The battery of a robotic mower goes in from below, and this hatch closes its pocket, carries the pack and presses a foam seal.

Datum: the pocket's centre and the chassis underside, z up. The opening is 42 x 80 mm, its walls closing in by 1°. The pack measures 36 x 74 mm and weighs 330 g; its underside must stand at z 5, and it must not slide about. The chassis has four holes for 3.9 mm thread-forming screws at (±16, ±51), flush with the underside. The foam seal lies round the opening and works at a thickness of 2 mm, which must stay even between the screws.

If the mower is dropped on its wheels, the pack comes down with 30 g, so about 100 N. The hatch hangs over wet grass. Owners open it with a screwdriver every few years.

Screws 102 mm apart lengthwise and a seal between them make stiffness the problem. I use glass-filled polypropylene, moulded, with a 3 mm plate of 54 x 116 mm and a rim that reaches 16 mm up into the pocket.

The rim does three jobs: it centres the hatch with 0.3 mm of play, keeps the pack from sliding, and works as a pair of deep beams. Under 100 N spread between the screws, the plate alone would sag about 2.3 mm and open the seal. With the rim it is under 0.1 mm.

Four short bosses touch the chassis and hold the plate 2 mm off it, so the foam's thickness doesn't depend on how hard the owner turns the screws. Three cross ribs carry the pack at z 5, clear of any water on the plate. The mould parts at the face that carries the seal.

The part in build123d (millimetres):

```python
"""Battery hatch. z = 0 is the tub's underside."""

import math
from build123d import *

WALL = 3  # covers
DRAFT = 1
SCREW_CLEAR = 4.5
SCREW_BOSS = 8
FLOOR_LOW = 58
PACK_X = 46
PACK_SIZE = (36, 74, 60)
PACK_Z = 63
PACK_PLAY = 3
HATCH_SCREWS = [(30, 51), (62, 51)]
HATCH_SIZE = (54, 116)
HATCH_GAP = 2
HATCH_RIM = 16


def tan(degrees):
    return math.tan(math.radians(degrees))


def both(spots):
    """Each place on the left and on the right."""
    return [(x, side * y, *rest) for x, y, *rest in spots for side in (-1, 1)]


def peg(x, y, z0, z1, d, draft=DRAFT):
    """A round that is d across at z1 and widens toward z0."""
    base, plane = d / 2 + abs(z1 - z0) * tan(draft), Plane((x, y, z0), z_dir=(0, 0, 1 if z1 > z0 else -1))
    return Solid.make_cone(base, d / 2, abs(z1 - z0), plane) if draft else Solid.make_cylinder(d / 2, abs(z1 - z0), plane)


def slab(x, size, r, z0, z1, draft=DRAFT, grow=0, y=0):
    """A rounded block that has its size at z0 and narrows toward z1."""
    with BuildPart() as form:
        for z, out in ((z0, grow), (z1, grow - abs(z1 - z0) * tan(draft))):
            with BuildSketch(Plane((x, y, z))):
                RectangleRounded(size[0] + 2 * out, size[1] + 2 * out, r + out)
        loft(ruled=True)
    return form.part


def stack(*levels):
    """Flat outlines (z, points), joined by straight faces."""
    return Solid.make_loft([Wire.make_polygon([(*p, z) for p in points]) for z, points in levels], True)


def oblong(x0, x1, half):
    return [(x0, -half), (x1, -half), (x1, half), (x0, half)]


screws = [(x - PACK_X, y) for x, y in both(HATCH_SCREWS)]
with BuildPart() as hatch:
    add(slab(0, HATCH_SIZE, 6, -HATCH_GAP, -HATCH_GAP - WALL, 3))
    add([peg(x, y, -HATCH_GAP - 1, 0, SCREW_BOSS) for x, y in screws])
    # a deep rim sets the gasket, holds the pack and keeps the hatch flat between its screws
    add(slab(0, PACK_SIZE[:2], 3, -HATCH_GAP - 1, HATCH_RIM, 1.2, PACK_PLAY - 0.3) - slab(0, PACK_SIZE[:2], 3, -HATCH_GAP - 1, HATCH_RIM + 1, -0.7, 0.3))
    with Locations(*((0, y, 0) for y in (-24, 0, 24))):  # the pack stands on these ribs
        add(stack((-HATCH_GAP - 1, oblong(-PACK_SIZE[0] / 2 - 1, PACK_SIZE[0] / 2 + 1, 1)), (PACK_Z - FLOOR_LOW, oblong(-PACK_SIZE[0] / 2 - 1, PACK_SIZE[0] / 2 + 1, 0.85))))
    add([peg(x, y, -6, 1, SCREW_CLEAR, 0) for x, y in screws], mode=Mode.SUBTRACT)

result = hatch.part
```
